- Middle claw of a toy robot's hand, the one that has a thumb opposite the finger. It is for looks and carries nothing.
- Sits on a post of about 4.3 mm in the hand. Take the post's centre as the datum.
- A plain claw, 4.2 thick, lies on each side of it. The hand's seats are 12.6 apart for all three.
- The hand's shell ends about 9 below the post, and its openings will follow the claw's outline closely.
- Left and right hands are mirror images, and each needs one: 400,000 a year.
- Children pull at it. Count on 6 N at the tip in any direction, and on fingers and faces near it.

The stack leaves 12.6 − 2 × 4.2 = 4.2 mm, so that is its thickness. I make the piece the same on both faces; turned over, it fits the other hand, and one cavity shape serves both.

It is black ABS, moulded solid and parted through its middle. Round the 4.6 mm hole the faces are flat, so the three claws bear on each other when the hand is screwed shut. Away from that they swell gently, which leaves no sharp edge for a child. The finger reaches 16 mm below the post, the thumb curves down beside it, and about 9 mm stays open between their tips.

A round post alone would let the claw spin, but finger and thumb leave the hand in two directions, and its openings hold both. Where the finger comes out it is about 7 mm wide. The 6 N pull acts some 7 mm further down and bends it by only a few MPa.

CAD program (CadQuery, mm):

```python
"""Finger and thumb. The origin is the middle of the arm's shoulder joint, with Y up and Z through the thickness; the post's centre lies at HAND_SCREW."""

import math
import cadquery as cq

SKIN_DRAFT = 1.5
LIMB_SCREW = dict(d=2.2, length=6.5, pilot=1.75, boss=4.4, well=4.7, floor=1.2)
HAND_SCREW = (22.5, -37.5)
FINGER = [(22.5, -33.3), (26.4, -36), (28.3, -42), (27.3, -47), (23, -51.2), (17.6, -53.6), (16.8, -52.4), (19.3, -48.6), (20.2, -44), (18.4, -38), (19.2, -34.8)]
THUMB = [(19, -34.8), (20.5, -38.5), (16.5, -39.8), (13.2, -42.5), (10.2, -46.3), (8.7, -46.8), (8.4, -44.5), (10, -39.3), (14, -35.8)]
FINGER_TOP = [(22.5, -34.4), (25.3, -36.5), (26, -41.5), (24.8, -45.7), (22.4, -48.9), (20.7, -50.4), (20.6, -50), (22, -47.8), (22.3, -43.5), (19.6, -38), (20.1, -35.5)]
THUMB_TOP = [(18.6, -36.2), (19.1, -37.4), (15.6, -38.4), (12.4, -41), (10.8, -43.2), (10.4, -43.7), (10.4, -43), (11.8, -40.3), (14.7, -37.4)]
FINGER_T = 4.2
RUN = 0.2


def quarter(n, count):
    """Points at even steps along a quarter of a superellipse, from (1, 0) to (0, 1); n = 2 is round, more is fuller."""
    fine = [(math.cos(t) ** (2 / n), math.sin(t) ** (2 / n)) for t in (math.pi / 2 * (k / 400) for k in range(400))] + [(0, 1)]
    run = [0]
    for a, b in zip(fine, fine[1:]):
        run.append(run[-1] + math.dist(a, b))
    for step in range(count + 1):
        k = min(sum(r <= run[-1] * step / count for r in run) - 1, 399)
        part = (run[-1] * step / count - run[k]) / (run[k + 1] - run[k])
        yield tuple(a + (b - a) * part for a, b in zip(fine[k], fine[k + 1]))


def pillow(rim, top, deep, n):
    """A smooth half body that swells from its rim on the seam to a flat top. It runs a little past the seam."""
    rims = [cq.Vector(*p) for p in rim]
    tops = [cq.Vector(*p) for p in top]
    spots = [0]
    for a, b in zip(rim, rim[1:] + rim[:1]):
        spots.append(spots[-1] + math.dist(a, b) ** 0.7)
    steps, lean = list(quarter(n, 10)), math.tan(math.radians(SKIN_DRAFT))
    sections = []
    for share, rise in [(1, -steps[1][1]), *steps[:-1], (steps[-2][0] / 4, 1)]:
        z = rise * deep
        points = [t + (r - t) * (share * (1 - lean * z / (r - t).Length)) + cq.Vector(0, 0, z) for r, t in zip(rims, tops)]
        sections.append(cq.Wire.assembleEdges([cq.Edge.makeSpline(points, periodic=True, parameters=spots)]))
    return cq.Workplane(obj=cq.Solid.makeLoft(sections))


def talon(points, spine):
    """A claw that is round toward its tip and flat where it lies on the hand's boss."""
    below = cq.Workplane("XY").rect(300, 300).extrude(-80)
    half = pillow(points, spine, FINGER_T / 2, 2.2).cut(below)
    return half.mirror("XY", union=True)


thumb = True

claw = talon(FINGER, FINGER_TOP)
if thumb:
    claw = claw.union(talon(THUMB, THUMB_TOP))

post = cq.Workplane("XY", origin=(*HAND_SCREW, 0)).circle((LIMB_SCREW["boss"] + RUN) / 2).extrude(3, both=True)

result = claw.cut(post)
```
